The plate described here is the backbone of a sampler's arm, fixed at its rear end only. x runs out along the arm, y across it, z up.

- Carriage above it: underside at z −4, from x −8 to 19, with M4 threads at (x, y) −2, 0; 12, 0; −2, 22.
- End block on top: M3 threads at 302, 0 and 302, 15.5.
- Belt idler on top: M3 axle at 293, −12.5.
- Slider: passes down through the plate between y −5.8 and 17.5, and travels from x 22 to 294. Near x 250 a new belt must reach it from below, from y −13.
- Cover: inner faces at y −20.5 and 28.5 and at x 307, with welds in the far corners; lower edge z −11. Screw holes, 3.4 mm, at z −7: x 5.5, 143 and 280 on both sides, and y −12.5 at the end.

The probe pushes up with 10 N at x 286 if it hits a cap. Acid vapour. 400 a year.

The slider needs a long opening, so what carries the load is two strips beside it. I take 6 mm plate of 6061: laser-cut, it stays flat, and its edges are thick enough for the cover's M3 threads.

The slot runs from x 20 to 296 and from y −7 to 18.7, about 1.2 clear of the slider on each side. That leaves strips of 13.5 and 9.8. At the slot's root the probe's push gives 10 N x 267 mm over 140 mm³, or 19 MPa, far under what the alloy bears.

A window from x 230 to 270 widens the slot to y −13.5 for changing the belt. The near strip is only 7 wide there, but close to the end, where the bending is small.

The last 15 mm taper by 1.5 a side to clear the cover's welds. All round holes are drilled or tapped in a jig.

Bare 6061 pits in acid vapour, so the plate is anodised, 20 µm and sealed, after the holes are made. The coat adds at most 0.01 to a face, which no fit here notices, but it would tighten the eight M3 threads, so these are plugged for the bath. They stay bare, and their screws go in with thread-locker, which keeps the vapour out.

CAD program (build123d, mm):

```python
"""Spine."""

from build123d import *

X, Y, Z = Vector(1, 0, 0), Vector(0, 1, 0), Vector(0, 0, 1)  # along the arm, across it, up
CLEAR = {3: 3.4, 4: 4.5, 5: 5.5}
SHORT_TAP = 6
ARM_NEAR = -21.5
ARM_FAR = 29.5
ARM_TIP = 308
ARM_T = 1
SIDE_SCREWS = (5.5, 143, 280)
TIP_SCREW_V = -12.5
SPINE_TOP, SPINE_T = -4, 6
SPINE_MID = SPINE_TOP - SPINE_T / 2
SPINE_NEAR, SPINE_FAR, SPINE_END = ARM_NEAR + ARM_T, ARM_FAR - ARM_T, ARM_TIP - ARM_T
SPINE_SLOT, SPINE_SLOT_R = (20, 296, -7, 18.7), 3.5
SPINE_TAPER, SPINE_TAPER_L = 1.5, 15  # its tip clears the cover's welded corners
BELT_WINDOW = (230, 270, -13.5, 0)  # here a new Y belt is slipped under its loosened clamp
CAR_FRONT = -8
ROOT_SCREWS = [(-2, 0), (12, 0), (-2, 22)]
TIP_SCREWS = [(302, 0), (302, 15.5)]
Y_BELT_V = -12.5
Y_MOTOR_X = -57
Y_SPAN = 350
Y_IDLER_X = Y_MOTOR_X + Y_SPAN
UP = (Align.CENTER, Align.CENTER, Align.MIN)


def facing(point, way):
    """A place whose z axis points that way."""
    return Plane(origin=point, z_dir=way).location


def drill(points, way, d, depth, tip=False):
    """Holes that go in from these points along way; with tip they end in the drill's point."""
    with Locations(*[facing(p, way) for p in points]):
        Cylinder(d / 2, depth, align=UP, mode=Mode.SUBTRACT)
    if tip:
        with Locations(*[facing(Vector(p) + way * depth, way) for p in points]):
            Cone(d / 2, 0, 0.3 * d, align=UP, mode=Mode.SUBTRACT)


def tap(points, way, d, depth):
    """Blind tapped holes: the thread, and the core hole that runs on under it."""
    pitch = {3: 0.5, 4: 0.7, 5: 0.8, 8: 1.25}[d]
    drill(points, way, d, depth)
    drill(points, way, d - pitch, depth + 2 * pitch, tip=True)


def window(v0, v1, h0, h1, radius=0):
    with BuildSketch() as outline:
        with Locations((v0, h0)):
            Rectangle(v1 - v0, h1 - h0, align=Align.MIN)
        if radius:
            fillet(outline.vertices(), radius)
    return outline.sketch


with BuildPart() as spine:  # anodised 0.02 thick and sealed after the holes are made, with its threads plugged
    with BuildSketch(Plane.XY.offset(SPINE_TOP)):
        Polygon((CAR_FRONT, SPINE_NEAR), (SPINE_END - SPINE_TAPER_L, SPINE_NEAR), (SPINE_END, SPINE_NEAR + SPINE_TAPER),
                (SPINE_END, SPINE_FAR - SPINE_TAPER), (SPINE_END - SPINE_TAPER_L, SPINE_FAR), (CAR_FRONT, SPINE_FAR), align=None)
    extrude(amount=-SPINE_T)
    for opening in (SPINE_SLOT, BELT_WINDOW):
        extrude(Plane.XY.offset(SPINE_TOP) * window(*opening, SPINE_SLOT_R), SPINE_T, dir=-Z, mode=Mode.SUBTRACT)
    drill([(*p, SPINE_TOP) for p in ROOT_SCREWS], -Z, CLEAR[4], SPINE_T)
    drill([(*p, SPINE_TOP) for p in TIP_SCREWS], -Z, CLEAR[3], SPINE_T)
    drill([(Y_IDLER_X, Y_BELT_V, SPINE_TOP)], -Z, 3, SPINE_T)  # M3 through
    tap([(x, SPINE_NEAR, SPINE_MID) for x in SIDE_SCREWS], Y, 3, SHORT_TAP)
    tap([(x, SPINE_FAR, SPINE_MID) for x in SIDE_SCREWS], -Y, 3, SHORT_TAP)
    tap([(SPINE_END, TIP_SCREW_V, SPINE_MID)], -X, 3, SHORT_TAP)

result = spine.part
```
